Heights are from the floor of a channel along a moving carriage; lengths from the carriage's middle.
- Lifts a stainless sealing band, 33 x 0.15 mm, over the carriage as it slides beneath at up to 500 mm/s, dry.
- Channel: 35 mm wide, 80 mm long, with two M3 threads at ±20 mm, 7 deep.
- On both sides the band comes down to height −5 at ±61 mm.
- A tool plate bridges the channel at height 8, with a cap's 3 mm roof below it.
- The band must not take a set or catch on anything.
- Light load: the band's own spring force.
- 200 a year.

Steel band on an aluminium channel would scrape, so a strip of acetal goes between them. At 200 a year it is milled from sheet rather than moulded.

The strip is 2.5 mm thick. An M3 countersunk head takes 1.86 mm, and it is sunk 0.4 mm more so that the band cannot catch on it. That leaves just under 0.25 mm beneath.

The top is flat to ±30 mm and then falls on an arc of about 34 mm radius, which the band follows on its way down. Bent to that radius, the band sees 193,000 × 0.15/(2 × 34) = 430 MPa, well within spring-hard stainless. At its ends the guide is still 1 mm thick.

It is 31 mm wide, 2 mm clear of each channel wall, and the band overhangs it by 1 mm on each side.

CAD program (build123d, mm):

```python
"""Y band guide. The channel's floor, on which it lies, is at z = 60; x runs along the carriage from its middle."""

import math
from collections import namedtuple
from types import SimpleNamespace as Sizes
from build123d import *

PITCH = {3: 0.5, 4: 0.7, 5: 0.8, 6: 1.0, 8: 1.25}
CLEARANCE = {3: 3.4, 4: 4.5, 5: 5.5, 6: 6.6, 8: 9}
COUNTERBORE = {3: 6, 4: 8, 5: 9.5, 6: 11}
DRILL_POINT = 140
DOWEL, DOWEL_LENGTH, DOWEL_PILOT = 4, 10, 3.8
DOWEL_SLOT = 6  # length of the oblong hole that takes the second dowel of a pair
GUIDE_T = 2.5
GUIDE_SINK = 0.4
GREASE = Sizes(cross=2, riser=4, branch=2.5, port=3, thread=4.5, plug=3)
CAP_ROOF = 3
FLAG = Sizes(length=25, screw_u=7, screw_w=5.3, top=8.7, drop=11)
MOTOR_400 = Sizes(side=60, flange=7, length=118, rear=90, pilot=50, circle=70, bolt=5, screw=16, shaft=14, shaft_length=30,
                  rotor=30, leads=(34, 84), plugs=(99, 93), boss=((66, 82), (28, 43), (-18, 18)))  # 60 mm servo flange
MOTOR_100 = Sizes(side=40, flange=5, length=108, rear=80, pilot=30, circle=46, bolt=4, screw=12, shaft=8, shaft_length=25,
                  rotor=18, leads=(33, 74), plugs=(72, 70), boss=((58, 78), (-12, 12), (18, 27)))  # 40 mm servo flange
COUPLING_34 = Sizes(d=34, length=36, hub=12, screw_u=6, offset=11.5, seat=4.5, bolt=4, screw=12, torque=5)
COUPLING_25 = Sizes(d=25, length=30, hub=10, screw_u=4.5, offset=8, seat=3, bolt=3, screw=10, torque=2)
SCREW_16 = Sizes(d=16, lead=20, journal=12, end=10, tail=10, nut=28, nut_length=45, flange=48, flats=40, flange_t=10, circle=38,
                 angles=(0, 45, 135, 180, 225, 315), bolt=5, bolt_length=18, way=20, bearing=28, bearing_w=8, race=17,
                 shoulder=25, retainer=46, retainer_circle=36, spacer=16, lock=19, lock_t=8, idler="6000", idler_d=26, idler_w=8,
                 idler_race=15.1, idler_at=1, abutment=14, groove=7, clip=14, clip_t=0.9, pocket=13.5)  # DIN 69051 flange
SLIM_SCREW = dict(d=12, lead=10, tail=6, nut=22, nut_length=30, flange=36, flats=26, flange_t=6, circle=29, angles=(30, 150, 210, 330),
                  bolt=3, bolt_length=12, way=16, idler="696", idler_d=15, idler_w=5, idler_race=8.9, idler_at=3, abutment=8,
                  groove=4, clip=9, clip_t=0.7, pocket=12.5)
COLUMN_SCREW = Sizes(journal=10, end=8, bearing=26, bearing_w=8, race=15, shoulder=22, retainer=44, retainer_circle=34, spacer=14,
                     lock=16, lock_t=7, **SLIM_SCREW)  # shaft end of a size 10 support unit
ARM_SCREW = Sizes(journal=8, end=6, bearing=22, bearing_w=7, race=12.5, shoulder=19, retainer=38, retainer_circle=29, spacer=12,
                  lock=14, lock_t=6.5, **SLIM_SCREW)  # shaft end of a size 8 support unit
RAIL_15 = Sizes(w=15, h=12.5, pitch=60, sink=5.3, screw=14, block_w=34, block_h=24, under=4.5, across=26, bolt=4, thread=6)  # size 15 low guide
RAIL_W12 = Sizes(w=24, h=8.5, pitch=40, sink=4.5, screw=10, block_w=40, block_h=14, under=3.4, across=28, bolt=3, thread=3.6)  # size 12 wide guide
X = Sizes(name="X", length=910, home=795, stroke=(115, 815), run_out=(18, 18), width=135, wall=40, inside=50.5, floor=9, seat=7.5, cover=52, cover_t=2,
          top=65, slot=40, band=88, magnet=3, axis=44, carriage=150, neck=39, table=57, channel=45, deck=73.5, pads=80,
          pad_pitch=60, pad_bolt=6, cap=212, ramp=12, end_plate=15, block=23, step=20, ring=0, housing=56, motor_plate=12, heel=0,
          square=64, bore=46, ties=(27, 14), tie_sink=7, tie_thread=11, end_bolt=5, end_v=59, end_w=(7, 32),
          end_screws=((20, 5.5), (25, 8.5)), dowel_v=45, clamp_v=36, clamp_u=8, cover_screws=(33, 89, 288, 487, 686, 885),
          cover_bolt=(4, 10), rails=(-32, 32), rail_length=900, blocks=(-30, 30), block_length=57, block_holes=26, port=(-5, 0),
          mounts=(55, 255, 455, 655, 855), mount_v=58.5, mount_dowels=(155, 755), side=1, leads=-1, flag=20, flag_t=1.5,
          screw=SCREW_16, rail=RAIL_15, motor=MOTOR_400, coupling=COUPLING_34)
SLIM = dict(wall=30, floor=9, seat=8, cover_t=1.5, top=55, magnet=2, axis=36, deck=60, pads=68, pad_bolt=5, ramp=10, end_plate=14,
            dowel_v=15, rails=(0,), mount_v=16, flag=10.5, flag_t=1, rail=RAIL_W12)
Z = Sizes(name="Z", length=532, home=449, stroke=(99, 464), run_out=(16, 13), width=65, inside=21, tongue=21, cover=28, slot=19, band=44,
          carriage=100, neck=18, table=32, channel=23, pad_pitch=38, cap=150, block=36, step=18, ring=12, housing=35,
          motor_plate=19, heel=10, square=64, bore=48, ties=(14, 27), tie_sink=5, tie_thread=11, end_bolt=4, end_v=26.5, end_w=(6, 24),
          end_screws=((16, 5), (35, 8)), clamp_v=15, clamp_u=5.5, port=(0, 11),
          cover_screws=(20, 122, 237, 352, 467), cover_bolt=(3, 6), rail_length=520,
          blocks=(-27, 27), block_length=46, block_holes=15, mounts=(45, 170, 300, 430), mount_dowels=(80, 400), side=1,
          leads=1, screw=COLUMN_SCREW, motor=MOTOR_400, coupling=COUPLING_34, **SLIM)
Y = Sizes(name="Y", length=430, home=357, stroke=(64, 372), run_out=(13, 13), width=54, inside=21, tongue=19, cover=24, slot=11.5, band=33,
          carriage=80, neck=10.5, table=26, channel=17.5, pad_pitch=29, cap=122, block=22, step=13.5, ring=0, housing=52,
          motor_plate=16, heel=10, square=52, bore=38, ties=(9, 21), tie_sink=4.5, tie_thread=7.6, end_bolt=3, end_v=23, end_w=(5, 26),
          end_screws=((16, 4), (25, 3.5)), clamp_v=11, clamp_u=7.5, port=(-20, -6),
          cover_screws=(65, 180, 295, 410), cover_bolt=(3, 5), rail_length=420,
          blocks=(0,), block_length=60, block_holes=28, mounts=(85, 165, 310, 400), mount_dowels=(125, 355), side=-1,
          leads=-1, screw=ARM_SCREW, motor=MOTOR_100, coupling=COUPLING_25, **SLIM)
SADDLE = Sizes(half=18, top=47, head=44, screw=25)  # slim carriages
BASE_SADDLE = Sizes(belly=23.5, bottom=24, flange=48.5, flange_top=40.5, head=51.5, end=13, corner=4.5, free=1, root=1.5)
FOOT = Sizes(u=(-72, 78), v=(-58, 73), t=15, strip=18, play=0.5)  # play: between its raised strip and the column's shoe
LIFT = Sizes(length=110, v=(-36, 56), t=12, beam_u=20, beam_v=(-22, 42), dowel_v=(-8, 42), bracket_u=(-28, -7))
BEAM = Sizes(start=67, width=60, t=16, relief=(250, 330, 20, 6), earth=(303, 5))
COLUMN_X, COLUMN_Y, ARM_TIP_Y = 795, 22, 267
COLUMN_Z = X.pads + FOOT.t + Z.end_plate
ARM_X, ARM_Z = COLUMN_X - Z.pads - LIFT.t - BEAM.t, COLUMN_Z + Z.home
X.frame = Plane((X.end_plate, 0, 0), (1, 0, 0), (0, 0, 1))
Z.frame = Plane((COLUMN_X, COLUMN_Y, COLUMN_Z), (0, 0, 1), (-1, 0, 0))
Y.frame = Plane((ARM_X, ARM_TIP_Y, ARM_Z), (0, -1, 0), (-1, 0, 0))
UP = (0, 0, 1)
DOWN = (0, 0, -1)
AFT = (-1, 0, 0)
LEFT = (0, 1, 0)
BELOW = (Align.CENTER, Align.CENTER, Align.MAX)
Holes = namedtuple("Holes", "kind size points way depth through sink spare slots edge", defaults=(False, 0, 0, (), 0))


def tapped(size, points, way, depth, through=False):
    return Holes("tap", size, points, way, depth, through)


def cleared(size, points, way, depth, sink=0, edge=0):
    return Holes("clear", size, points, way, depth, True, sink, edge=edge)


def dowelled(points, way, depth=DOWEL_LENGTH / 2 + 1, through=False, spare=1):
    return Holes("dowel", DOWEL, points, way, depth, through, spare=spare)


def pilot(holes):
    """The drill that goes first, and how deep its full diameter reaches."""
    if holes.kind == "tap":
        return holes.size - PITCH[holes.size], holes.depth + 3 * PITCH[holes.size]
    if holes.kind == "dowel":
        return DOWEL_PILOT, holes.depth + holes.spare
    return (holes.size if holes.kind == "plain" else CLEARANCE[holes.size]), holes.depth


def drill(patterns):
    """Cuts hole patterns into the part that is being built."""
    for holes in patterns:
        for middle, toward in holes.slots:
            with BuildSketch(Plane(middle, Vector(toward) - Vector(middle), holes.way)) as oblong:
                SlotOverall(DOWEL_SLOT, holes.size)
            extrude(oblong.sketch, -holes.depth, mode=Mode.SUBTRACT)
        if not holes.points:
            continue
        core, reach = pilot(holes)
        with Locations(*[Plane(point, z_dir=holes.way) for point in holes.points]):
            Cylinder(max(core, holes.size) / 2, holes.depth, align=BELOW, mode=Mode.SUBTRACT)
            if holes.kind == "sunk":
                Cone(holes.size / 2, 1.12 * holes.size + holes.sink, 0.62 * holes.size + holes.sink, align=BELOW, mode=Mode.SUBTRACT)
            elif holes.sink:
                mouth = COUNTERBORE[holes.size] / 2
                Cylinder(mouth, holes.sink, align=BELOW, mode=Mode.SUBTRACT)
                if holes.edge:
                    Cone(mouth, mouth + holes.edge, holes.edge, align=BELOW, mode=Mode.SUBTRACT)
            if not holes.through:
                Cylinder(core / 2, reach, align=BELOW, mode=Mode.SUBTRACT)
                with Locations((0, 0, -reach)):
                    Cone(0, core / 2, core / 2 / math.tan(math.radians(DRILL_POINT / 2)), align=BELOW, mode=Mode.SUBTRACT)


def slab(xs, ys, zs, mode=Mode.ADD):
    """A box between two limits on each axis."""
    with Locations((sum(xs) / 2, sum(ys) / 2, sum(zs) / 2)):
        Box(abs(xs[1] - xs[0]), abs(ys[1] - ys[0]), abs(zs[1] - zs[0]), mode=mode)


def listed(vector):
    return [round(c, 4) + 0 for c in Vector(vector)]


def corners(a, b):
    return [(a, b), (-a, b), (-a, -b), (a, -b)]


def circle_of(d, angles=(45, 135, 225, 315)):
    return [(d / 2 * math.cos(math.radians(a)), d / 2 * math.sin(math.radians(a))) for a in angles]


def across(u, pairs, w0=0):
    return [(u, v, w0 + w) for v, w in pairs]


def cap_seat(m):
    return m.pads - 1 - CAP_ROOF


def pad_v(m):
    return (m.table + m.channel) / 2


def block_screws(m):
    """Rows of screws into the guide blocks: places, height of the heads' seat, length."""
    us = [u + s * m.block_holes / 2 for u in m.blocks for s in (-1, 1)]
    row = lambda v: [(u, s * v) for s in (1, -1) for u in us]
    if m is X:
        return [(row(m.rails[1] - m.rail.across / 2), BASE_SADDLE.head, 25), (row(m.rails[1] + m.rail.across / 2), BASE_SADDLE.flange_top, 14)]
    return [(row(m.rail.across / 2), SADDLE.head, SADDLE.screw)]


def block_places(m, v):
    """The blocks of one rail. On the base the second is turned round, so that both grease inlets lie outward."""
    return [Pos(u, v, m.seat) * Rot(0, 0, 180 * (m is X and u > 0)) for u in m.blocks]


def grease_holes(m):
    # From each nipple in the table's side a cross hole and a riser lead to one guide block. One riser also opens into the sealed
    # gap round the ball nut, on the base through a plugged branch
    under, w = m.seat + m.rail.block_h, (m.top + 1 + m.deck) / 2 + 0.2
    ports = [listed((place * Pos(*m.port)).position)[:2] for v in m.rails for place in block_places(m, v)]
    table = {"riser": Holes("plain", GREASE.riser, [(u, v, under) for u, v in ports], DOWN, w - under)}
    for s in (1, -1):
        mouths = [(u, s * m.table, w) for u, v in ports if s * v > 0]
        if mouths:
            table[f"nipple {s}"] = tapped(3, mouths, (0, s, 0), GREASE.thread)
            table[f"cross {s}"] = Holes("plain", GREASE.cross, mouths, (0, s, 0), m.table - abs(ports[0][1]))
    if m is X:
        mouth = [(ports[0][0], m.neck, m.axis)]
        table["plug"] = tapped(3, mouth, LEFT, GREASE.plug + 1)
        table["cross nut"] = Holes("plain", GREASE.branch, mouth, LEFT, m.neck - m.screw.nut / 2, True)
    return table


def carriage_holes(m):
    s, wing, ledge = m.screw, m.top + 1, cap_seat(m)
    table = {
        "pad": tapped(m.pad_bolt, [(u, v, m.pads) for u, v in corners(m.pad_pitch, pad_v(m))], UP, m.pads - wing, True),
        "pad dowel": dowelled([(0, k * pad_v(m), m.pads) for k in (1, -1)], UP),
        "cap": tapped(3, [(u, v, ledge) for u, v in corners(m.pad_pitch / 2, pad_v(m))], UP, ledge - wing, True),
        "guide": tapped(3, [(k * m.carriage / 4, 0, m.deck) for k in (1, -1)], UP, 7),
        "nut": tapped(s.bolt, across(-m.carriage / 2, circle_of(s.circle, s.angles), m.axis), AFT, s.bolt_length - s.flange_t + 1.5),
        "flag": tapped(3, [(k * FLAG.screw_u, m.side * m.table, m.top + FLAG.screw_w) for k in (1, -1)], (0, m.side, 0), 5),
        **grease_holes(m),
    }
    for k, (spots, head, _) in enumerate(block_screws(m)):
        mouth = ledge if k else m.deck
        table[f"block {k}"] = cleared(m.rail.bolt, [(u, v, mouth) for u, v in spots], UP, mouth - m.seat - m.rail.block_h, mouth - head)
    return table


def band_line(m, lift=0):
    """The band's underside from the carriage's middle down to the covers: a straight and two arcs."""
    crest, low = m.deck + GUIDE_T + lift, m.top + lift
    start, end = m.carriage / 2 - m.ramp, m.cap / 2
    middle = ((start + end) / 2, (crest + low) / 2)
    Line((0, crest), (start, crest))
    TangentArc((start, crest), middle, tangent=(1, 0))
    TangentArc((end, low), middle, tangent=(-1, 0))


def under_band(m, lift=0):
    """All that lies under the band's hump, down to just below the covers' top."""
    with BuildSketch() as sketch:
        with BuildLine():
            band_line(m, lift)
            Polyline((m.cap / 2, m.top + lift), (m.cap / 2, m.top - 1), (0, m.top - 1), (0, m.deck + GUIDE_T + lift))
        make_face()
        mirror(about=Plane.YZ)
    return sketch.sketch


def band_guide_holes(m):
    return {"screw": Holes("sunk", 3, [(u, v, w + GUIDE_T) for u, v, w in carriage_holes(m)["guide"].points], UP, GUIDE_T, True, GUIDE_SINK)}


def band_guide_limits(m):
    return (-m.carriage / 2, m.carriage / 2), (1 - m.band / 2, m.band / 2 - 1), (m.deck, m.deck + GUIDE_T)


m = Y

section = under_band(m)
with BuildPart() as part:
    extrude(Plane.XZ * section, m.band / 2, both=True)
    slab(*band_guide_limits(m), Mode.INTERSECT)
    drill(band_guide_holes(m).values())

result = part.part
```
